- Closes the open end of a hollow aluminium equipment rail on a robot's deck, against mud and sharp edges.
- Rail section, heights from its underside: foot 38 wide up to 3, tapering to a neck 18 wide at 7; neck to 15.3; head 24 wide from 17 to 20.8; top 21.6 wide at 22.
- Cavity: 14.4 wide, from height 6 to 20, open at the end.
- A tapped fixing hole opens through the cavity's floor, at the nearest 12 from the rail's end.
- Accessories with a matching slot, 0.3 larger a side at the head, slide on over the rail's end.
- It must stay in through vibration and hosing; it carries no other load.
- Four to a robot, 160 a year.

At 160 a year a mould for so small a plug does not pay, and nylon powder printing gives the dovetail outline directly. PA12 takes knocks and does not rust.

The cap repeats the rail's section exactly and is 2 mm thick. Anything much wider would catch the accessories that slide on over the end; anything smaller would leave a sharp aluminium edge.

Behind the cap a solid tongue, 14.2 × 13.8 mm, enters the cavity with 0.1 mm a side. That is room for the printed surface and a film of adhesive, which holds the plug. The tongue is 8 mm long and so ends before the fixing hole. Its corners are rounded to 1 mm, and a 0.8 mm chamfer at its end leads it in.

CAD program (build123d, mm):

```python
"""Rail plug."""

from build123d import *

def both(size, middle=0):
    return (middle - size, middle + size)


RAIL_H = 22
RAIL_HEAD = 12
RAIL_SECTION = [(19, 0), (19, 3), (9, 7), (9, 15.27), (RAIL_HEAD, 17), (RAIL_HEAD, 20.8), (10.8, RAIL_H)]
RAIL_VOID = [(7.2, 6), (7.2, 20)]


def at_y(y):
    """Sketch plane with coordinates (x, z); it faces -y."""
    return Plane.XZ.offset(-y)


def mirrored(half):
    """A whole outline from its half at positive first coordinates."""
    return [*half, *((-x, *rest) for x, *rest in reversed(half))]


def outline(corners, mode=Mode.ADD):
    """A polygon in the open sketch; a third number rounds that corner."""
    area = sum(a[0] * b[1] - b[0] * a[1] for a, b in zip(corners, [*corners[1:], corners[0]]))
    face = Face(Wire.make_polygon([c[:2] for c in (corners if area > 0 else corners[::-1])]))
    for x, y, radius in (c for c in corners if len(c) == 3 and c[2]):
        face = face.fillet_2d(radius, [face.vertices().sort_by_distance((x, y, 0))[0]])
    add(face, mode=mode)


def panel(xs, ys, radius=0, mode=Mode.ADD):
    """A rectangle in the open sketch, from its limits."""
    outline([(xs[0], ys[0], radius), (xs[1], ys[0], radius), (xs[1], ys[1], radius), (xs[0], ys[1], radius)], mode)


(half, low), (_, high) = RAIL_VOID
with BuildPart() as plug:
    with BuildSketch(at_y(0)):
        outline(mirrored(RAIL_SECTION))
    extrude(amount=2)
    with BuildSketch(at_y(0)):
        panel(both(half - 0.1), (low + 0.1, high - 0.1), 1)
    extrude(amount=-8)
    chamfer(plug.edges().group_by(Axis.Y)[-1], 0.8)

result = plug.part
```
